The computer of a forestry machine sits in an aluminium case that has to keep out rain, mud and oil mist. Seal its flat lid, 122 x 266 mm and cut from 3 mm aluminium, to the case's rim. The rim is 120 x 264 mm outside and 9 mm wide, round an opening of 102 x 246 mm with 9 mm corner radii. Eight M4 screws go through the joint into the rim: from the centre, 55 mm to each side, at 46 and 125 mm towards both ends. The lid comes off only for repairs. Yearly need: 120.

With screws standing in the middle of a 9 mm rim, there is no room for a groove and cord beside them. A flat gasket uses the whole rim instead.

Nitrile rubber stands oil and water. At 120 a year it is laser cut from 2 mm sheet, with no die to pay for. At the screws it is squeezed to 1.6 mm, which is 20%.

The outline matches the lid. The opening is 100 x 244 mm, so the gasket reaches 1 mm past the rim inside and out and still covers it if laid slightly off.

Eight 4.5 mm holes clear the screws. Between the four middle holes and the case's opening only 1.75 mm of rubber lies on metal. That is the narrowest part of the seal. In a water test, look first there and halfway between the screws at both ends.

Used dry, the gasket can't be trusted to seal between the screws. At 20% squeeze nitrile rubber pushes back with at least 1 MPa, which is 9 N on each mm of the rim's length. Over the 110 mm between the end screws, that would bow a 60 mm wide strip of the lid by about 1.8 mm, far more than the 0.4 mm of squeeze. So the rubber is hardly pressed halfway along. Both faces of the gasket therefore get an unbroken coat of neutral-curing, oil-resistant silicone sealant before the lid goes on. It fills what the lid's bow leaves open, and has to cure before the case meets water. Each repair takes a new gasket and fresh sealant on cleaned faces. The sealant is an alkoxy-curing one. Acid-curing silicone won't do: shut in the case, its fumes corrode the computer's copper, and those of oxime-curing silicone can too.

The part in build123d (millimetres):

```python
"""Lid gasket, fitted with silicone sealant on both faces."""

from build123d import *

CASE = (120, 264, 44)
CASE_WALL = 9
CASE_CORNER = 9
GASKET_T = 2
LID_SCREWS = [(x, y) for x in (-55, 55) for y in (-125, -46, 46, 125)]
CLEAR = {3: 3.4, 4: 4.5, 5: 5.5, 6: 6.6, 8: 9, 10: 11, 12: 13.5, 16: 17.5}
CUT = Mode.SUBTRACT


def holes(points, diameter):
    """Round holes in the sketch in hand."""
    with Locations(*points):
        Circle(diameter / 2, mode=CUT)


with BuildPart() as piece:
    with BuildSketch():
        RectangleRounded(CASE[0] + 2, CASE[1] + 2, 3)
        RectangleRounded(CASE[0] - 2 * CASE_WALL - 2, CASE[1] - 2 * CASE_WALL - 2, CASE_CORNER, mode=CUT)
        holes(LID_SCREWS, CLEAR[4])
    extrude(amount=GASKET_T)

result = piece.part
```
